For a humanoid's left forearm we need the outer half of a two-part cover, 20 a year. It should look like a long glove that wrinkles above the wrist.

The datum is the elbow axis, and the arm's centre line below it. A flat metal spar runs down the arm with its outer face 16 mm outboard of the centre line. Two thread-forming screws, 2.9 mm, come through it from the inner half at 62 and 170 mm and stand out 7 mm. Down to 48 mm, the spar's elbow end reaches 29 mm outboard. The wrist drive, 36 mm across, ends at 253 mm, where the hand turns ±90°.

The elbow bends 110° forward, and the upper arm's cover must then find room. The inner half meets this one 2 mm inboard of the centre line. The load is no more than a knock or a firm hand.

The glove's folds can be part of the shell itself, because powder printing makes any surface at no extra trouble. They stand up to 2.4 mm proud, are strongest 195 mm below the elbow and fade out both ways. The smooth inside keeps at least 2.5 mm of PA12 behind them. The shell is then filled and painted.

Two 10 mm bosses reach in to the spar's outer face. Their pilots are 2.3 mm wide and 9 mm deep for the 7 mm of screw. The lower one ends about 3.9 mm under the surface, 1.8 mm of it a fold, so no screw shows on the outside.

The shell is 34 mm from the centre line near the elbow, where its inside just clears the edges of the spar's end, and tapers to 22 mm at the wrist. It stops 0.5 mm before the hand. At the elbow the edge slants: it is cut back much further at the front, where the upper arm's cover comes in when the arm bends.

The model, in FreeCAD:

```python
"""Left outer forearm."""

import math
import FreeCAD as App
import Part
from FreeCAD import Vector

FOREARM = 253
WALL = 2.5
PILOT = 2.3  # for thread-forming screws
BOSS_D = 10  # screw bosses of the shells
FAR = 400


def outline(points, x):
    """A face at x through corners (y, z) or (y, z, fillet radius)."""
    corners = []
    for before, here, after in zip([points[-1], *points], points, [*points[1:], points[0]]):
        p, radius = Vector(x, *here[:2]), here[2] if len(here) > 2 else 0
        if not radius:
            corners.append((p, p, p))
            continue
        a, b = (Vector(x, *before[:2]) - p).normalize(), (Vector(x, *after[:2]) - p).normalize()
        half = a.getAngle(b) / 2
        back = radius / math.tan(half)
        corners.append((p + a * back, p + (a + b).normalize() * (radius / math.sin(half) - radius), p + b * back))
    edges = []
    for (start, middle, end), (following, _, _) in zip(corners, corners[1:] + corners[:1]):
        if (end - start).Length > 1e-5:
            edges.append(Part.Arc(start, middle, end).toShape())
        if (following - end).Length > 1e-5:
            edges.append(Part.LineSegment(end, following).toShape())
    return Part.Face(Part.Wire(edges))


def rounds(spots, diameter, start, end):
    """Cylinders along x at spots (y, z)."""
    return [Part.makeCylinder(diameter / 2, end - start, Vector(start, y, z), Vector(1, 0, 0)) for y, z in spots]


def row_at(rows, z):
    """The row at height z, on curves that pass through the given rows without overshoot."""
    rates = [[(v - u) / (b[0] - a[0]) for u, v in zip(a, b)] for a, b in zip(rows, rows[1:])]
    slopes = [rates[0], *([2 * p * q / (p + q) if p * q > 0 else 0 for p, q in zip(a, b)] for a, b in zip(rates, rates[1:])), rates[-1]]
    k = max([0, *(i for i in range(len(rows) - 1) if rows[i][0] <= z)])
    h = rows[k + 1][0] - rows[k][0]
    t = (z - rows[k][0]) / h
    return [(1 + 2 * t) * (1 - t) ** 2 * a + t * (1 - t) ** 2 * h * p + t * t * (3 - 2 * t) * b + t * t * (t - 1) * h * q
            for a, b, p, q in zip(rows[k], rows[k + 1], slopes[k], slopes[k + 1])]


def inset(rows, wall):
    """The rows of the room behind a wall. It runs past the open ends."""
    inner = []
    for k, row in enumerate(rows):
        a, b = rows[max(k - 1, 0)], rows[min(k + 1, len(rows) - 1)]
        steep = [min(math.hypot(1, (b[i] - a[i]) / (b[0] - a[0])), 2.2) for i in range(5)]
        inner.append([row[0], *(row[i] + wall * steep[i] * (1 if i % 2 else -1) for i in range(1, 5)), row[5]])
    inner[0][0] -= 0.4 * wall
    inner[-1][0] += 0.4 * wall
    return inner


def rim(row, turn):
    """The point of a row's outline at an angle from its back."""
    z, x0, x1, y0, y1, fullness = row
    u, v = -math.sin(turn), math.cos(turn)
    size = (abs(u) ** fullness + abs(v) ** fullness) ** (1 / fullness)
    return Vector((x0 + x1) / 2 + (x1 - x0) / 2 * u / size, (y0 + y1) / 2 + (y1 - y0) / 2 * v / size, z)


def heights(rows, count):
    """Heights at even steps along the body's side."""
    fine = [row_at(rows, rows[0][0] + (rows[-1][0] - rows[0][0]) * k / 600) for k in range(601)]
    run = [0]
    for a, b in zip(fine, fine[1:]):
        run.append(run[-1] + math.hypot(b[0] - a[0], max(abs(v - u) for u, v in zip(a[1:5], b[1:5]))))
    return [fine[min(range(601), key=lambda i: abs(run[i] - run[-1] * k / (count - 1)))][0] for k in range(count)]


def sculpt(rows, wall=0, relief=None, sections=18, points=28):
    """A smooth solid lofted along z through rows (z, x0, x1, y0, y1, fullness); fullness 2 is an ellipse.
    relief raises the surface."""
    rows, wires = inset(rows, wall), []
    for z in heights(rows, sections):
        row, turns = row_at(rows, z), [math.tau * k / points for k in range(points)]
        ring = [rim(row, t) + Vector(-math.sin(t), math.cos(t), 0) * (relief(t, z) if relief else 0) for t in turns]
        curve = Part.BSplineCurve()
        curve.interpolate(Points=ring, PeriodicFlag=True, Parameters=[float(k) for k in range(points + 1)])
        wires.append(Part.Wire([curve.toShape()]))
    return Part.makeLoft(wires, True, False, False, 8)


def centred(*rows):
    """Rows from (z, half width, front, back, fullness)."""
    return tuple((z, -half, half, front, back, fullness) for z, half, front, back, fullness in rows)


YOKE_T = 6
ARM_PILOT = 9
SPAR_X = 10
FOREARM_SCREWS = [(0, -62), (0, -170)]
FOREARM_ROWS = centred((0.5 - FOREARM, 22, -23, 23, 2.2), (-205, 25, -25, 25, 2.3), (-140, 29, -28, 28, 2.3), (-70, 34, -33, 33, 2.4), (-18, 34, -31, 31, 2.6))
FOREARM_EDGE = [(-50, -300), (50, -300), (50, -20), (0, -27, 20), (-18, -36, 20), (-50, -62)]


def arm_half(rows, seam, screws, face, relief, blind):
    """The outer half of an arm's shell, with bosses down to x = face. blind: depth of the pilots for the other half's screws."""
    room = sculpt(rows, WALL)
    for boss in rounds(screws, BOSS_D, face, FAR):
        room = room.cut(boss)
    shell = sculpt(rows, relief=relief, sections=44).cut(room)
    start = seam + 0.15
    shell = shell.common(Part.makeBox(FAR - start, 2 * FAR, 2 * FAR, Vector(start, -FAR, -FAR)))
    for pilot in rounds(screws, PILOT, face, face + blind):
        shell = shell.cut(pilot)
    return shell


def wrinkles(turn, z):
    """The long glove's folds above the wrist are part of the forearm's shell"""
    return 2.4 * math.exp(-((z + 195) / 50) ** 2) * (0.5 + 0.5 * math.sin(z / 4.5 + 4 * math.cos(turn + z / 150 + 1.2) + math.sin(3 * turn)))


shell = arm_half(FOREARM_ROWS, -2, FOREARM_SCREWS, SPAR_X + YOKE_T, wrinkles, ARM_PILOT)
result = shell.common(outline(FOREARM_EDGE, -FAR).extrude(Vector(2 * FAR, 0, 0)))
Part.show(result)
```
